Halfway along each long side of a cartridge rack, a spacer keeps the top plate from sagging or lifting. The four corners have spacers of their own.

Taking the base plate's upper face as zero, the top plate's underside is at 62 mm. An M4 screw comes up through the base and reaches 8 mm into the spacer; another comes down through the top and also reaches 8 mm. Both are on the spacer's axis.

Users carry the rack by its top plate. Loaded it weighs about 20 N, and one spacer should bear all of that. Oil gets on it, and it is wiped with soapy water. A foam block begins 11 mm from the axis. 240 a year.

Only the length is critical, because it must match the corner spacers. The simplest form is a piece of bright round bar, sawn, then faced to 62 mm and tapped at both ends. 303 stainless machines well and stands up to oil and soap.

The diameter is 7 mm, which leaves 1.5 mm of wall round an M4 thread. Even if one spacer lifted the whole rack, 20 N on that 26 mm² ring is under 1 MPa, so more metal would only add weight to a moving rack. It also keeps 7.5 mm from the foam.

Each thread is 10 mm deep with a core hole 1.4 mm deeper, so an 8 mm screw end never bottoms before it clamps. A 0.3 mm chamfer at both ends takes the burr off.

The model, in build123d:

```python
"""Middle standoff."""

from typing import NamedTuple
from build123d import *

DOWN = (0, 0, -1)
UP = (0, 0, 1)
CUT = Mode.SUBTRACT
STANDING = (Align.CENTER, Align.CENTER, Align.MIN)
PITCH = {3: 0.5, 4: 0.7, 5: 0.8, 6: 1}
CAP = "ISO4762"
BREAK = 0.3


class Screws(NamedTuple):
    """Like screws of one joint: where their heads bear, the way they point, and what they clamp before the thread."""
    kind: str
    d: int
    length: float
    way: tuple
    grip: float
    seats: list

    @property
    def mouths(self):
        return [Vector(point) + Vector(self.way) * self.grip for point in self.seats]


def at(origin, z_dir, x_dir=None):
    return Location(Plane(origin=origin, x_dir=x_dir or ((0, 1, 0) if z_dir[0] else (1, 0, 0)), z_dir=z_dir))


STANDOFF_L = 62
MIDDLE_D = 7
STANDOFF_THREAD = (4, 9)


def rounds(starts, way, d, length, mode=Mode.ADD):
    with Locations(*[at(start, tuple(way)) for start in starts]):
        Cylinder(d / 2, length, align=STANDING, mode=mode)


def drill(starts, way, d, depth):
    rounds(starts, way, d, depth, CUT)


def tapped_holes(screws, through=0):
    """Threads through a wall of that thickness, or blind: 1.5 pitches past the tip, on a core hole 2 pitches deeper."""
    pitch = PITCH[screws.d]
    depth = through or screws.length - screws.grip + 1.5 * pitch
    drill(screws.mouths, screws.way, screws.d, depth)
    if not through:
        drill(screws.mouths, screws.way, screws.d - pitch, depth + 2 * pitch)


def outline(points, plane=Plane.XY, holes=()):
    with BuildSketch(plane) as sketch:
        Polygon(*points, align=None)
        for hole in holes:
            Polygon(*hole, align=None, mode=CUT)
    return sketch.sketch


def turned(points, mode=Mode.ADD):
    """A body of revolution about z from (radius, z) corners."""
    revolve(outline(points, Plane.XZ), Axis.Z, mode=mode)


def spacer_rod(d, length, threads):
    """Bright bar, tapped below and above for screws of a size that reach so far in."""
    r = d / 2
    turned([(0, 0), (r - BREAK, 0), (r, BREAK), (r, length - BREAK), (r - BREAK, length), (0, length)])
    for z, way, (thread, reach) in zip((0, length), (UP, DOWN), threads):
        tapped_holes(Screws(CAP, thread, reach, way, 0, [(0, 0, z)]))


with BuildPart() as post:
    spacer_rod(MIDDLE_D, STANDOFF_L, 2 * [STANDOFF_THREAD])

result = post.part
```
